One half of a folding grabber's hinge, this part holds the front shaft and swings it up by 175° on a 6 mm steel rivet, its flat face bearing on the rear half's 34 mm drum. From the rivet's axis, the 13 mm square tube starts 20 mm ahead with its centre 10.5 mm below, and a 1 mm rope crosses 6.2 mm below in the plane of the face and wraps the rivet in folding; from the rear half, two sprung teeth, 3.6 mm radially by 7 mm, stand 2.7 mm past the face at 12 mm radius, one at the top and one 175° round from it, and a 28.4 mm button with two barbed prongs pushes them back by 3 mm, kept level by two legs, 1.8 mm radially by 6 mm, at 12.9 mm radius fore and aft. The rear half's socket has its top 1.75 mm below the axis, and its end meets this one's under the drums when open. A 12 mm wave washer lies under the rivet's head, and a 3.2 mm blind rivet 35 mm ahead holds the tube. Weight and rope press the front half down with 4.6 N m, outdoors; 200,000 are made a year.

The moment gives 4,600 / 12 = 383 N if one tooth takes it all, so the housing is glass-filled nylon. Moulding forms the drum, socket and notches in one piece.

The upper notch is 7.1 mm wide for the 7 mm tooth. Since the teeth are 175° apart, this one close notch holds the first tooth when open and the second when folded. The lower notch is wide enough for either. A 2 mm hood over each notch gives the button's barbs an edge to hook under.

The drum is 34 mm across and 13 mm deep, hollowed for the button. A chamber 1.3 mm deep in its face gives the rope room to wrap the rivet, and a 3 mm thick heel stops the fold against the rear socket.

The tube sits 26 mm deep between eight ribs with crests 12.9 mm apart, which it crushes for a fit without rattle. A side core forms the socket.

CAD program (FreeCAD, mm):

```python
"""Front housing, laid on its side: the origin is on the rivet's axis in the bearing face, X points to the rear, Y up and Z along the rivet."""

import FreeCAD as App
import Part
from FreeCAD import Vector
import math

DRAFT, PIN_DRAFT = 1, 0.6  # degrees: on walls, on pins and in seats
WALL, PLAY = 2, 0.2
ROUND_OVER = [(1 - (1 - k / 14) ** 2, (k / 14) ** 3) for k in range(15)]  # an edge: share of the height, share of the way from rim to flat side
ROPE_Y = 4.3
TUBE, TUBE_R = 13, 3
TUBE_WALL = 1.2
TUBE_START = 20
TUBE_RIVET_X = 35
SOCKET_RIVET_HOLE = 3.4
HINGE_Y, DRUM_R, DRUM_HALF, CUP_R = 10.5, 17, 13, 14.75
DRUM_ROUND, SEAM_CHAMFER = 1.5, 0.8
SOCKET_L, SOCKET_HALF, SOCKET_ROUND = 46, 8.75, 4.5
FOLD = 175  # degrees, where the teeth lock again
HEEL, HEEL_T = [(15.5, 0), (20.5, 0), (23.5, 6), (15.5, 6)], 3  # folded, it stands on the rear socket
BUTTON_TRAVEL = 3
SOCKET_PLAY, CORE_L = 0.8, 12
CRUSH, CRUSH_W, CRUSH_PITCH, CRUSH_LEAD = 0.1, 1, 5.2, 2  # ribs that the tube crushes, so that it sits without rattle
CHANNEL, CHANNEL_W, CHAMBER_R, TROUGH, TROUGH_R = 1.3, 2.4, 10.6, 0.65, 8  # the rope's way through the drums
AXLE_D = 6
AXLE_PLAY = 0.15
WEB_Z = 4
THRUST_D = 14
THRUST_Z = 4.8
HOOD, HOOD_Z, CATCH_Z = (9, 13), 6.2, 4.2
PAWL_W = 7
PAWL_R = 13.8
TOOTH_T = 3.6
NOTCH_PLAY = 0.1
REAR_CUP_R = 13.3
LEG = (1.8, 6)
LEG_X = 12.9
LEG_Z = 4.5
PRONG_Y = 11.2
PRONG_W = 5
PRONG_T = 1.2
BARB = 0.7
BORE, BORE_R = TUBE - 2 * TUBE_WALL, TUBE_R - TUBE_WALL
TEETH = (90, 450 - FOLD)  # a fold apart, so that the upper notch holds one of them closely at either end
TOOTH_Y = PAWL_R - TOOTH_T / 2
LEAN = math.tan(math.radians(DRAFT))

ORIGIN = Vector(0, 0, 0)
X_AXIS, Y_AXIS, Z_AXIS = Vector(1, 0, 0), Vector(0, 1, 0), Vector(0, 0, 1)


def half_body():
    """The socket's flowing half on the +Z side, from its rim at Z = 0 to its flat side."""
    sections = []
    for rise, share in ROUND_OVER:
        z = rise * SOCKET_HALF
        x0, x1 = -SOCKET_L + z * LEAN, -z * LEAN
        half_width = SOCKET_HALF - share * SOCKET_ROUND - z * LEAN
        y0, y1 = -HINGE_Y - half_width, -HINGE_Y + half_width
        corners = [(x0, y0), (x1, y0), (x1, y1), (x0, y1), (x0, y0)]
        sections.append(Part.makePolygon([Vector(x, y, z) for x, y in corners]))
    return Part.makeLoft(sections, True, False, False, 8)


def post(d, z0, z1, draft=DRAFT):
    """A round post or pocket from z0 that narrows toward z1."""
    height = abs(z1 - z0)
    end_r = d / 2 - height * math.tan(math.radians(draft))
    way = Vector(0, 0, 1 if z1 > z0 else -1)
    return Part.makeCone(d / 2, end_r, height, Vector(0, 0, z0), way)


def hole(d, z0, z1, x=0, y=0):
    """The body of a plain hole from z0 up to z1."""
    return Part.makeCylinder(d / 2, z1 - z0, Vector(x, y, z0))


def block(length, width, z0, z1, x=0, y=0):
    """A plain block from z0 up to z1, centred on x and y."""
    return Part.makeBox(length, width, z1 - z0, Vector(x - length / 2, y - width / 2, z0))


def prism(points, z, height):
    """A polygon at z, extruded upward."""
    outline = Part.makePolygon([Vector(x, y, z) for x, y in points + points[:1]])
    return Part.Face(outline).extrude(Vector(0, 0, height))


def frustum(length, width, end_length, end_width, height):
    """A block from Z = 0 upward with its own size at either end."""
    wedge = Part.makeWedge(
        -length / 2, 0, -width / 2, -end_width / 2, -end_length / 2,
        length / 2, height, width / 2, end_width / 2, end_length / 2,
    )
    return wedge.rotated(ORIGIN, X_AXIS, 90)


def drafted_block(length, width, height, draft):
    """A block from Z = 0 that narrows upward on all sides."""
    loss = 2 * height * math.tan(math.radians(draft))
    return frustum(length, width, length - loss, width - loss, height)


def rounded_square(size, radius, height, draft):
    """A square block with round corners, from Z = 0, that narrows upward."""
    inset = height * math.tan(math.radians(draft))
    flat = size - 2 * radius
    bar = frustum(size, flat, size - 2 * inset, flat, height)
    corner = Part.makeCone(radius, radius - inset, height, Vector(flat / 2, flat / 2, 0), Z_AXIS, 90)
    parts = [bar.rotated(ORIGIN, Z_AXIS, 90)]
    parts += [corner.rotated(ORIGIN, Z_AXIS, angle) for angle in range(0, 360, 90)]
    return bar.multiFuse(parts).removeSplitter()


def along_x(shape, x, y):
    """Lays an upright shape down toward +X, with its foot at x and y."""
    return shape.rotated(ORIGIN, Y_AXIS, 90).translated(Vector(x, y, 0))


def socket_core():
    """The hollow of a hinge socket: the tube's seat with eight crush ribs, a lighter room up to the drum, and the rope's way in."""
    crest, foot = (TUBE - CRUSH) / 2, TUBE / 2 + SOCKET_PLAY
    rib = [(-SOCKET_L, foot), (CRUSH_LEAD - SOCKET_L, crest), (-TUBE_START, crest), (-TUBE_START, foot)]
    ribs = [prism(rib, side * CRUSH_PITCH / 2 - CRUSH_W / 2, CRUSH_W) for side in (1, -1)]
    core = along_x(
        rounded_square(TUBE + SOCKET_PLAY, TUBE_R + PLAY, SOCKET_L - TUBE_START, DRAFT / 2),
        -SOCKET_L,
        -HINGE_Y,
    )
    for angle in range(0, 360, 90):
        for rib in ribs:
            core = core.cut(rib.rotated(ORIGIN, X_AXIS, angle).translated(Vector(0, -HINGE_Y, 0)))
    room = along_x(rounded_square(BORE, BORE_R, CORE_L, DRAFT), -TUBE_START, -HINGE_Y)
    rope_way = along_x(
        drafted_block(2 * CHANNEL, CHANNEL_W, TUBE_START - REAR_CUP_R, PIN_DRAFT),
        -TUBE_START,
        ROPE_Y - HINGE_Y,
    )
    return (
        core.fuse(room)
        .cut(hole(2 * (DRUM_R + WALL + PLAY), -TUBE, 2 * CHANNEL))
        .cut(hole(2 * DRUM_R, 0, TUBE))
        .fuse(rope_way)
        .removeSplitter()
    )


def housing_blank():
    """Drum and socket, as both hinge housings have them: the drum on +Z, the socket toward -X. The drums' faces bear on each other."""
    half = half_body()
    socket = half.fuse(half.mirror(ORIGIN, Z_AXIS))
    rope_y = ROPE_Y - HINGE_Y
    drum = post(2 * DRUM_R, 0, DRUM_HALF)
    drum = drum.makeFillet(DRUM_ROUND, [e for e in drum.Edges if e.BoundBox.ZMin > DRUM_HALF - 0.1])
    drum = drum.makeChamfer(SEAM_CHAMFER, [e for e in drum.Edges if e.BoundBox.ZMax < 0.1])
    # the rope's groove widens toward the axle, which the rope wraps in folding
    groove = prism(
        [(-CUP_R, rope_y - CHANNEL_W / 2), (0, rope_y - CHANNEL_W / 2), (0, -AXLE_D / 2), (-CUP_R, rope_y + CHANNEL_W / 2)],
        0,
        CHANNEL,
    )
    # lets the rope run straight, and lifts it into the other drum's groove in folding
    trough = Part.makeCylinder(TROUGH_R, DRUM_R, Vector(0, rope_y, TROUGH - TROUGH_R), X_AXIS)
    return (
        socket.cut(post(2 * DRUM_R + 0.9, -SOCKET_HALF - 1, 0))  # the other drum turns here
        .fuse(drum)
        .removeSplitter()
        .cut(socket_core())
        .cut(groove)
        .cut(trough)
    )


def make_front_housing():
    # for the button, with a pocket for each leg, a hood over each notch and a seat for the wave washer
    web = hole(2 * DRUM_R, 0, WEB_Z)
    recess = post(2 * CUP_R, DRUM_HALF, LEG_Z - BUTTON_TRAVEL, draft=PIN_DRAFT)
    leg_pocket_x = LEG_X - LEG[0] / 2 - 2 * PLAY + DRUM_R / 2
    for side in (1, -1):
        web = web.cut(block(DRUM_R, LEG[1] + 2 * PLAY, 0, WEB_Z, x=side * leg_pocket_x))
        recess = recess.cut(block(HOOD[1], HOOD[0], WEB_Z, HOOD_Z, y=side * (CUP_R - WALL)))
    recess = recess.cut(web).cut(hole(THRUST_D, WEB_Z, THRUST_Z))

    heel = (
        prism(HEEL, 0, HEEL_T)
        .translated(Vector(0, SOCKET_HALF - HINGE_Y, 0))
        .rotated(ORIGIN, Z_AXIS, FOLD)
    )
    housing = (
        housing_blank()
        .fuse(heel)
        .removeSplitter()
        .cut(recess)
        .cut(hole(2 * CHAMBER_R, 0, CHANNEL))  # the rope wraps round the axle in here
        .cut(hole(AXLE_D + AXLE_PLAY, 0, THRUST_Z))
    )

    notch = drafted_block(TOOTH_T + 1, PAWL_W + NOTCH_PLAY, CATCH_Z, PIN_DRAFT).translated(Vector(TOOTH_Y, 0, 0))
    for angle in (*TEETH, TEETH[0] + FOLD):  # the lower notch is wide, to take either tooth
        housing = housing.cut(notch.rotated(ORIGIN, Z_AXIS, angle))

    # the prongs bend inward to pass these slots
    slot_y = PRONG_Y + (PRONG_T - BARB + 0.1) / 2
    for side in (1, -1):
        housing = housing.cut(block(PRONG_W + 2 * PLAY, PRONG_T + BARB + 0.3, 0, HOOD_Z, y=side * slot_y))
    return housing.cut(hole(SOCKET_RIVET_HOLE, -TUBE, 0, -TUBE_RIVET_X, -HINGE_Y)).removeSplitter()


result = make_front_housing()
Part.show(result)
```
